On the back of a fan motor we need a splash-proof housing for the wiring. The shell may reach 90 °C.

Datum: the centre of the motor's back, seen from behind, y up.

- Two M4 threads at (±31, 7). An earth stud, 9 mm across, at (0, 7) and a lead grommet, 10 mm, at (15.5, 7), both 8 mm high. A foam pad will seal round them.
- Inside: a capacitor of 47 × 30 × 18 mm with one screw ear, rated to 70 °C, and a four-pole strip of 31 × 16.5 × 13 mm on two screws 16 mm apart.
- An 8 mm supply cable enters from below through an M16 gland with a 22 mm locknut. One earth lead leaves for the frame.
- A separate lid with a foam gasket closes the rear; allow it 7 mm.

Air passes outside the motor's 139 mm circle, so keep nearly all within it. The drum ends 40 mm behind the motor. Condensation must get out.

Heat and live parts call for a flame-retardant plastic that stays stiff when warm: PA6-GF30 V0, moulded with 2 mm walls and 1° draft. The body, 84 × 112 mm with 16 mm corners, stays inside the motor's circle.

Two feet and two ribs lift it 3.5 mm. The feet surround the M4 screws and set the pad's squeeze. Rails carry the capacitor 10 mm above the outside of the floor, further from the heat. Hollow posts hold the strip.

The gland hole is in the lower wall, 14 mm up. There the floor passes 1 mm from the locknut's flat and keeps it from turning. A 4 mm notch beside it drains water and lets the earth lead out. One slide forms both.

The rim is 27 mm high, with a 3 mm tongue above it for lid and gasket. Four screw posts stand outside the corners, 4 mm past the circle, so no screw pierces the seal.

The part in FreeCAD (millimetres):

```python
"""Terminal box. The origin is on the outside of its floor, 3.5 mm behind the centre of the motor's back; y is up and z runs rearward."""

import math

import FreeCAD as App
import Part
from FreeCAD import Vector

DRAFT = 1
M4_HOLE = 4.5
FAN_CAPACITOR_T = 18  # case thickness
FAN_CAPACITOR_HX = 29.5  # from the middle of the case to the hole
TERMINAL_STRIP_PITCH = 8  # pitch
GLAND_HOLE = 16.2
GLAND_NUT_FLATS = 22
BOX_L, BOX_W, BOX_H, BOX_R, BOX_WALL, TONGUE = 84, 112, 27, 16, 2, 3
STAND_OFF, FOOT_D, RIB_Y = 3.5, 9, 40
CAPACITOR_Y, CAPACITOR_Z, RAIL_X, RAIL_L, RAIL_T = 36, 10, 15, 24, 1.2
ROW_Y = 7
SCREW_X = 31
LEADS_D = 10
BOX_SCREWS, EARTH_AT, LEADS_AT = ((-SCREW_X, ROW_Y), (SCREW_X, ROW_Y)), (0, ROW_Y), (SCREW_X / 2, ROW_Y)
POLE_Z = 3.4
WIRE_Z = CAPACITOR_Z + FAN_CAPACITOR_T / 2 + 0.85
STRIP_Y, STRIP_Z = CAPACITOR_Y - 50, WIRE_Z - POLE_Z  # the capacitor's bare ends lie in the outer poles
STRIP_SCREWS, EAR_SCREW = ((-TERMINAL_STRIP_PITCH, STRIP_Y), (TERMINAL_STRIP_PITCH, STRIP_Y)), (-FAN_CAPACITOR_HX, CAPACITOR_Y)
ENTRY_Z = BOX_WALL + GLAND_NUT_FLATS / 2 + 1  # the floor keeps the gland's locknut from turning
DRAIN_X, DRAIN_W, DRAIN_L = -20, 4, 8  # a notch in the lower rim, in which the frame's earth lead is laid too
LID_POST, STRIP_POST, EAR_POST = (7, 2.5, 9), (4.6, 1.9, 8), (7.5, 3, 8.4)  # diameter, pilot hole, its depth
LID_SCREWS = [(x * BOX_L / 2, y * BOX_W / 2) for x in (-1, 1) for y in (-1, 1)]  # outside the seal

Z_AXIS = Vector(0, 0, 1)


def narrowing(height, taper=DRAFT):
    """What a drafted side moves inwards over the height."""
    return height * math.tan(math.radians(taper))


def drafted_pin(diameter, height, taper=DRAFT, angle=360):
    """A round pin, or a sector of it, that hangs from the origin."""
    radius = diameter / 2
    return Part.makeCone(radius - narrowing(height, taper), radius, height, Vector(0, 0, -height), Z_AXIS, angle)


def drafted_block(length, width, low_length, low_width, height):
    """A block that hangs from the origin, with its own length and width at the lower end."""
    x, y, low_x, low_y = length / 2, width / 2, low_length / 2, low_width / 2
    block = Part.makeWedge(-x, 0, -y, -low_y, -low_x, x, height, y, low_y, low_x)
    return block.rotated(Vector(0, 0, 0), Vector(1, 0, 0), -90)


def drafted_slot(length, width, height, taper=DRAFT):
    """A bar with round ends along x that hangs from the origin."""
    straight = length - width
    bar = drafted_block(straight, width, straight, width - 2 * narrowing(height, taper), height)
    end = drafted_pin(width, height, taper, 180)
    ends = [
        end.rotated(Vector(0, 0, 0), Z_AXIS, angle).translated(Vector(x, 0, 0))
        for x, angle in ((straight / 2, -90), (-straight / 2, 90))
    ]
    return bar.multiFuse(ends).removeSplitter()


def rim_block(inset):
    """The box's outline, as high as the tongue."""
    length, width = BOX_L - 2 * inset, BOX_W - 2 * inset
    block = Part.makeBox(length, width, TONGUE, Vector(-length / 2, -width / 2, BOX_H))
    upright = [e for e in block.Edges if e.BoundBox.ZLength > TONGUE / 2]
    return block.makeFillet(BOX_R - inset, upright)


def box_body(inset):
    """The box's outside, or with an inset of one wall the room in it."""
    length, width, radius = BOX_L - 2 * inset, BOX_W - 2 * inset, BOX_R - inset
    height = BOX_H - inset
    x, y = length / 2 - radius, width / 2 - radius
    step = 2 * narrowing(height)
    along = drafted_block(length, 2 * y, length - step, 2 * y, height)
    across = drafted_block(2 * x, width, 2 * x, width - step, height)
    corner = drafted_pin(2 * radius, height, DRAFT, 90)
    corners = [
        corner.rotated(Vector(0, 0, 0), Z_AXIS, angle).translated(Vector(cx, cy, 0))
        for cx, cy, angle in ((x, y, 0), (-x, y, 90), (-x, -y, 180), (x, -y, 270))
    ]
    body = along.multiFuse([across] + corners).removeSplitter().translated(Vector(0, 0, BOX_H))
    floor_edges = [e for e in body.Edges if e.BoundBox.ZMax < inset + 0.1]
    return body.makeFillet(1.5 * BOX_WALL - inset, floor_edges)


def post_cores():
    """The strip's posts are hollow from below."""
    return [Part.makeCone(1.2, 1.1, STRIP_Z - STRIP_POST[2] - BOX_WALL, Vector(x, y, 0)) for x, y in STRIP_SCREWS]


def wall_holes():
    y = -BOX_W / 2
    gland = Part.makeCylinder(GLAND_HOLE / 2, 2 * BOX_WALL, Vector(0, y, ENTRY_Z), Vector(0, 1, 0))
    left, right = DRAIN_X - DRAIN_W / 2, DRAIN_X + DRAIN_W / 2
    top = BOX_H + TONGUE
    low = top - DRAIN_L
    start, end = Vector(left, y, low + DRAIN_W / 2), Vector(right, y, low + DRAIN_W / 2)
    arc = Part.Arc(start, Vector(DRAIN_X, y, low), end).toShape()
    sides = Part.makePolygon([end, Vector(right, y, top), Vector(left, y, top), start])
    drain = Part.Face(Part.Wire([arc] + sides.Edges)).extrude(Vector(0, 2 * BOX_WALL, 0))
    return [gland, drain]


def corner_ears(post_d, web, height):
    """A round end at each of the lid's screws, and a web from it to the box's corner."""
    step = 2 * narrowing(height)
    webs = drafted_block(BOX_R, web, BOX_R - step, web - step, height).translated(Vector(BOX_R / 2, 0, 0))
    ear = drafted_pin(post_d, height).fuse(webs).removeSplitter()
    x, y = BOX_L / 2, BOX_W / 2
    return [
        ear.rotated(Vector(0, 0, 0), Z_AXIS, angle).translated(Vector(cx, cy, BOX_H))
        for cx, cy, angle in ((x, y, 225), (-x, y, 315), (-x, -y, 45), (x, -y, 135))
    ]


def box_outside():
    """Body, corner posts and feet."""
    feet = [drafted_pin(FOOT_D, STAND_OFF).translated(Vector(x, y, 0)) for x, y in BOX_SCREWS]
    rib = drafted_slot(RAIL_L, 0.75 * BOX_WALL, STAND_OFF)
    ribs = [rib.translated(Vector(0, y, 0)) for y in (-RIB_Y, RIB_Y)]
    ears = corner_ears(LID_POST[0], 1.25 * BOX_WALL, LID_POST[2] + BOX_WALL)
    return box_body(0).multiFuse(ears + feet + ribs).removeSplitter()


posts = ((STRIP_SCREWS, STRIP_Z, *STRIP_POST), ([EAR_SCREW], CAPACITOR_Z, *EAR_POST))
tongue = rim_block(0).cut(rim_block(BOX_WALL))
box = box_outside().cut(box_body(BOX_WALL)).fuse(tongue)

inner = []
for places, top, post_d, *_ in posts:
    post = drafted_pin(post_d, top - BOX_WALL, -DRAFT)
    inner += [post.translated(Vector(x, y, top)) for x, y in places]
rail = drafted_slot(RAIL_L, RAIL_T, CAPACITOR_Z - BOX_WALL, -DRAFT).rotated(Vector(0, 0, 0), Z_AXIS, 90)
inner += [rail.translated(Vector(x, CAPACITOR_Y, CAPACITOR_Z)) for x in (-RAIL_X, RAIL_X)]
box = box.multiFuse(inner).removeSplitter()

# the feet of the posts and rails on the floor
floor = App.BoundBox(-36, -50, BOX_WALL - 0.5, 36, 50, BOX_WALL + 0.5)
box = box.makeFillet(BOX_WALL / 4, [e for e in box.Edges if floor.isInside(e.BoundBox)])

holes = []
for places, top, _, pilot_d, pilot_l in (*posts, (LID_SCREWS, BOX_H, *LID_POST)):
    pilot = drafted_pin(pilot_d, pilot_l, DRAFT / 2)
    holes += [pilot.translated(Vector(x, y, top)) for x, y in places]
holes += post_cores()
for places, hole_d in ((BOX_SCREWS, M4_HOLE), ((LEADS_AT, EARTH_AT), LEADS_D + 1)):
    holes += [Part.makeCylinder(hole_d / 2, BOX_H + STAND_OFF, Vector(x, y, -STAND_OFF)) for x, y in places]
holes += wall_holes()
for hole in holes:
    box = box.cut(hole)

result = box
Part.show(result)
```
